- Two of these, face to face, make the ground wheel that drives one row's seed roller. Wheel slip means missing seed.
- Shaft: 14 mm with a flat 6 mm from its centre. It turns with the wheel.
- Endways: bush flanges on the shaft are 82 mm apart, and the wheel stands midway.
- Diameter: 250 mm over everything, since the seed spacing is worked out from it.
- Behind the shaft, the rim passes between two steel plates 77 mm apart. On the left it also passes a screw's end, 35 mm from the wheel's middle.
- Load: about 150 N on the wheel, and under 1 N m to the shaft.
- Runs in damp soil, among stones and in sunlight.
- 800 halves a year.

At 800 a year one mould pays, provided that one shape serves both sides. The D-shaped bore allows it: turned face to face, both halves have their flat in the same place. PP is tough, light and sheds damp soil. Plain PP turns brittle in sunlight, so the grade must be UV-stabilised.

Each half is a dish with a 2.5 mm wall, open towards the wheel's middle, and 33 mm deep at the rim. The full wheel is 66 mm wide and clears the plates by 5.5 mm a side, but the screw's end by only 2 mm. Six thin ribs stiffen the dish from inside. The hub runs on to 40.7 mm, so two hubs fill the 82 mm between the flanges with 0.6 mm to spare.

Thirty lugs, 7 mm high and 3 mm thick at the wheel's middle, bite into the soil. Rim and lugs have 1° of draft. The bore has half a degree; it fits the shaft at the outer end and opens inward.

The part in CadQuery (millimetres):

```python
"""Drive wheel half."""

from math import radians, sqrt, tan
import cadquery as cq

DRIVE_R = 125
SHAFT_D = 14
DRIVE_FLAT = 6
HUB_HALF = 40.7
DRIVE_HALF = 33
DRIVE_LUGS = 30
LUG_H = 7
MOULD_WALL = 2.5
DRAFT = 1


def folded(points, t, radius):
    """The section of a sheet t thick whose middle runs through points."""
    points = [cq.Vector(*p) for p in points]
    ways = [(b - a).normalized() for a, b in zip(points, points[1:])]
    sides, bends = {1: [], -1: []}, []
    for p, a, b in zip(points, ways[:1] + ways, ways + ways[-1:]):
        across, turn = cq.Vector(-a.y - b.y, a.x + b.x) * (1 / (1 + a.dot(b))), a.cross(b).z
        for side, corners in sides.items():
            q = p + across * (side * t / 2)
            corners.append((q.x, q.y))
            if abs(turn) > 1e-9:
                bends.append(((q.x, q.y, 0), radius + t * (turn * side < 0)))
    corners = [*sides[1], *reversed(sides[-1])]
    section = cq.Sketch().polygon([*corners, corners[0]])
    for corner, r in bends:
        section = section.reset().vertices(cq.selectors.NearestToPointSelector(corner)).fillet(r)
    return section.reset()


def turned(points):
    """The half section stood on the XZ plane and revolved about z."""
    return cq.Workplane("XZ").polyline(points).close().revolve(360, (0, 0, 0), (0, 1, 0))


def shaft_bore(workplane, play):
    """The outline of the flatted shaft, drawn on workplane."""
    r, flat = SHAFT_D / 2 + play, DRIVE_FLAT + play
    x = sqrt(r * r - flat * flat)
    return workplane.moveTo(-x, flat).threePointArc((0, -r), (x, flat)).close()


def drafted(height):
    return height * tan(radians(DRAFT))


WHEEL_HUB_R, WHEEL_RIBS, WHEEL_PLAY = 9.4, 6, 0.125


def wheel_wall(r, half):
    """The middle of a half wheel's wall, from the hub over the dish and down the rim; z = 0 is the wheel's middle."""
    top, rim = half - MOULD_WALL / 2, r - MOULD_WALL / 2
    return [(0, top - 5), (r - 24, top - 5), (r - 15, top), (rim - drafted(top), top), (rim + drafted(1), -1)]


def make_wheel_half(r, half, hub, lugs):
    wall = wheel_wall(r, half)
    wheel = (
        cq.Workplane("XZ")
        .placeSketch(folded(wall, MOULD_WALL, 1.5))
        .revolve(360, (0, 0, 0), (0, 1, 0))
        .cut(cq.Workplane("XY").circle(r + LUG_H).extrude(-5))
    )
    wheel = wheel.union(
        turned([(0, 0), (WHEEL_HUB_R - drafted(half) / 2 + 0.2, 0), (WHEEL_HUB_R + 0.2, wall[0][1]), (WHEEL_HUB_R, hub), (0, hub)])
    )

    rib = (
        cq.Workplane("YZ")
        .workplane(offset=WHEEL_HUB_R - 1)
        .polyline([(0.55, half - 22), (0.8, half), (-0.8, half), (-0.55, half - 22)])
        .close()
        .extrude(r)
        .intersect(turned([*wall, (0, -1)]))
    )
    for k in range(WHEEL_RIBS):
        wheel = wheel.union(rib.rotate((0, 0, 0), (0, 0, 1), 360 * k / WHEEL_RIBS))

    wheel = wheel.union(
        cq.Workplane("XY")
        .polarArray(r + LUG_H / 2 - 0.75, 0, 360, lugs)
        .rect(LUG_H + 1.5, 3)
        .extrude(half - 5, taper=DRAFT)
    )

    # the bore fits at the outer end, and opens inward
    outer = shaft_bore(cq.Workplane("XY", origin=(0, 0, hub)), WHEEL_PLAY)
    inner = shaft_bore(outer.workplane(offset=-hub), WHEEL_PLAY + hub * tan(radians(DRAFT / 2)))
    return wheel.cut(inner.loft(combine=False))


DRIVE_WHEEL = (DRIVE_R - LUG_H, DRIVE_HALF, HUB_HALF, DRIVE_LUGS)

result = make_wheel_half(*DRIVE_WHEEL)
```
